This bar lies across the underside of the robot and carries the pivots of both rear wheel arms in its ends. Datum: the pivot axis, with x = 0 at the middle of the robot.

The bar ends at x = ±168. Each end takes two bushes of 20 mm outside diameter, one from the mouth to 16 mm deep, the other from 45 to 65 mm. A retainer closes each end with four M5 screws on a 25 mm square round the axis. The chassis floor is flat, 17.5 mm above the axis, and bends up into walls from 8 mm behind it and from x = ±163. M6 screws come down through it at x = ±80 and ±137 and reach 6.7 mm below it. Keep everything within 25 mm below the axis, for ground clearance.

Worst load: 600 N upward at a wheel, at x = 226 and 85 mm behind the axis. The retainer returns 1.2 kN from the arm's stop. Road spray and salt. 500 a year; a second, similar bar in the robot should use the same section.

Two bars a robot make 1,000 lengths a year of one section, so I have it extruded in aluminium 6063-T6. The die then gives the bore and all four screw ports for nothing more than a saw cut and some drilling.

The section is 35 mm square, which puts its top face on the floor, all but the last 5 mm at each end, which lie under the floor's bends, and the rear 9 mm, half of which stand out behind the chassis wall. The bore is extruded at 19.6 mm and opened to 20 mm for 65 mm at each end, so the middle of the bar needs no boring. Cells on both sides of the bore save weight and leave 2 mm round the seats and 1.8 mm outer walls. The four ports are tapped M5, 13 mm deep.

Above the seats the metal is 7.5 mm thick. The floor screws thread straight into it, and their tips stop 0.8 mm short of the bore. The outer pair, at x = ±137, falls between the two bushes. The bar is powder coated against salt.

The model, in FreeCAD:

```python
"""Crossbar."""

import FreeCAD as App
import Part
from FreeCAD import Vector

PIVOT_D = 20
PIN_L = 64
BAR, BAR_PORT = 35, 12.5  # cross members: a square extrusion with a bore and four screw ports
TRAY_X = 168
CROSSBAR_SCREWS = (137, 80)  # x of the M6 screws from the chassis floor, on each side
TAP_DRILL = {3: 2.5, 4: 3.3, 5: 4.2, 6: 5, 8: 6.8}


def grid(pitch, centre=(0, 0)):
    return [(centre[0] + i * pitch[0] / 2, centre[1] + j * pitch[1] / 2) for i in (1, -1) for j in (1, -1)]


LEAD_IN = 0.4
BAR_PORTS = grid((2 * BAR_PORT, 2 * BAR_PORT))
BAR_R, BAR_BORE, BAR_GROOVE, BAR_CELLS, PORT_THREAD = 1.5, PIVOT_D - 0.4, (15, 4), (31.4, 16, 12), 13  # the cells' width and height, and the radius of the wall between them


def rounded_bar(half, width, height, radius):
    """A bar along x, centred on the origin, with its long edges rounded."""
    box = Part.makeBox(2 * half, width, height, Vector(-half, -width / 2, -height / 2))
    return box.makeFillet(radius, [e for e in box.Edges if e.BoundBox.XLength > half])


def bar_extrusion(half):
    """The cross members' extrusion: a bore between two cells, four screw ports, and a groove along its underside."""
    end, inward = Vector(half, 0, 0), Vector(-1, 0, 0)
    bar = rounded_bar(half, BAR, BAR, BAR_R)
    cells = rounded_bar(half, BAR_CELLS[0], BAR_CELLS[1], 1)
    bar = bar.cut(cells.cut(Part.makeCylinder(BAR_CELLS[2], 2 * half, end, inward)))
    bar = bar.cut(Part.makeCylinder(BAR_BORE / 2, 2 * half, end, inward))
    for y, z in BAR_PORTS:
        bar = bar.cut(Part.makeCylinder(TAP_DRILL[5] / 2, 2 * half, Vector(half, y, z), inward))
    groove = Part.makeBox(2 * half, BAR_GROOVE[0], 2 * BAR_GROOVE[1],
                          Vector(-half, -BAR_GROOVE[0] / 2, -BAR / 2 - BAR_GROOVE[1]))
    return bar.cut(groove)


def cross_member(half, seat, holes):
    bar = bar_extrusion(half)
    end, inward = Vector(half, 0, 0), Vector(-1, 0, 0)
    sink_r = PIVOT_D / 2 + LEAD_IN
    cutters = [
        Part.makeCylinder(PIVOT_D / 2, seat, end, inward),
        Part.makeCone(sink_r, 0, sink_r, end, inward),
    ]
    for y, z in BAR_PORTS:
        cutters.append(Part.makeCylinder(2.5, PORT_THREAD, Vector(half, y, z), inward))
    for angle in (0, 180):
        for cutter in cutters:
            bar = bar.cut(cutter.rotated(Vector(0, 0, 0), Vector(0, 0, 1), angle))
    for s in (1, -1):
        for x, d, side in holes:
            bar = bar.cut(Part.makeCylinder(d / 2, BAR, Vector(s * x, 0, 0), side))
    return bar


REAR_BAR = (TRAY_X, PIN_L + 1, [(x, 6, Vector(0, 0, 1)) for x in CROSSBAR_SCREWS])

result = cross_member(*REAR_BAR)
Part.show(result)
```
